- The male half of a standard alignment coupling between a prosthetic knee and its socket.
- Datum: knee axis, z up the thigh.
- Below, the knee's hub: flat seat at z 13 in a channel 34 mm wide, with a pilot 19.96 mm across and 4 high, and four M4 threads on a 26 mm square.
- Above, the socket's receiver: it bears on a dome of 26 mm radius centred at z 1.9. Four M8 set screws press on a pyramid with its foot at z 25.2, 9 mm high and 17 mm across its top, with faces drawn in by 14° downward.
- Load: 85 N m in bending when the wearer rises, with 1,100 N down.
- Clinics loosen and reset it often. Sweat may reach it.
- Quantity: 10 a year.

The coupling fixes dome and pyramid, and the pyramid's foot is the weak place. With sharp roots it would be 12.5 mm square and see 260 MPa, plus the notch. Roots of R2.5 leave 13.9 mm at the narrowest and bring that to 190 MPa. I choose 42CrMo4, which also stands the set screws' points, mill it and nickel-plate it against sweat.

The flange is 4 mm thick and 34 x 33.8 mm, so it drops into the channel with 0.1 mm a side. The pilot, with 0.02 mm a side, takes the sideways force, the channel keeps the flange from turning, and the four M4 screws only hold it down. At 85 N m the two far screws pull about 1.4 kN each. Their heads lie in 8 mm pockets cut into the dome's edge, below the surface on which the receiver slides.

CAD program (CadQuery, mm):

```python
"""Pyramid. Steel: 85 N m give 190 MPa in its waist."""

from math import radians, sqrt, tan
import cadquery as cq

CLEAR = {2: 2.2, 2.5: 2.9, 3: 3.4, 4: 4.5, 5: 5.5, 6: 6.6}
HUB_R, HUB_NECK_W, HUB_SEAT, HUB_PILOT_D = 17, 34, 13, 20
DOME_D, DOME_H, DOME_R, DOME_CROWN_D = 33, 22, 26, 23
# standard male prosthetic pyramid (modular four-screw system)
PYRAMID_TOP, PYRAMID_H, PYRAMID_ANGLE = 17, 9, 14
PYRAMID_CORNERS, PYRAMID_ROOT_R, PYRAMID_SCREWS = 20.5, 2.5, 26

DOME_CENTRE = DOME_H - sqrt(DOME_R ** 2 - (DOME_D / 2) ** 2)
PYRAMID_FOOT = DOME_CENTRE + sqrt(DOME_R ** 2 - (DOME_CROWN_D / 2) ** 2)
PYRAMID_WAIST = PYRAMID_TOP - 2 * PYRAMID_H * tan(radians(PYRAMID_ANGLE))


def beside_pyramid():
    """In the side view, the room beside one face of the pyramid, with the root's radius."""
    far, top = HUB_R + 5, PYRAMID_FOOT + PYRAMID_H
    foot = (PYRAMID_WAIST / 2, PYRAMID_FOOT)
    return (
        cq.Sketch()
        .polygon([foot, (far, PYRAMID_FOOT), (far, top), (PYRAMID_TOP / 2, top), foot])
        .vertices("<X")
        .fillet(PYRAMID_ROOT_R)
        .reset()
    )


seat = cq.Workplane("XY", origin=(0, 0, HUB_SEAT))
shoulder = cq.Workplane("XY", origin=(0, 0, HUB_R))

dome = (
    shoulder.circle(DOME_D / 2)
    .extrude(PYRAMID_FOOT - HUB_R)
    .intersect(cq.Workplane("XY", origin=(0, 0, DOME_CENTRE)).sphere(DOME_R))
)
pyramid = (
    cq.Workplane("XY", origin=(0, 0, PYRAMID_FOOT))
    .circle(PYRAMID_CORNERS / 2)
    .extrude(PYRAMID_H)
)
room = cq.Workplane("XZ").placeSketch(beside_pyramid()).extrude(HUB_R, both=True)
for k in range(4):
    pyramid = pyramid.cut(room.rotate((0, 0, 0), (0, 0, 1), 90 * k))

part = (
    seat.rect(2 * HUB_R, HUB_NECK_W - 0.2)
    .extrude(HUB_R - HUB_SEAT)
    .union(dome)
    .union(pyramid)
)

# pilot bore with its lead-in chamfer
part = part.cut(seat.circle(HUB_PILOT_D / 2).extrude(HUB_R + 0.5 - HUB_SEAT))
part = part.faces("<Z").edges("%CIRCLE").chamfer(0.5)

# screw holes, and room for the heads in the dome
part = part.cut(
    seat.rarray(PYRAMID_SCREWS, PYRAMID_SCREWS, 2, 2)
    .circle(CLEAR[4] / 2)
    .extrude(HUB_R - HUB_SEAT)
)
part = part.cut(
    shoulder.rarray(PYRAMID_SCREWS, PYRAMID_SCREWS, 2, 2)
    .circle(8 / 2)
    .extrude(PYRAMID_FOOT - HUB_R)
)

result = part
```
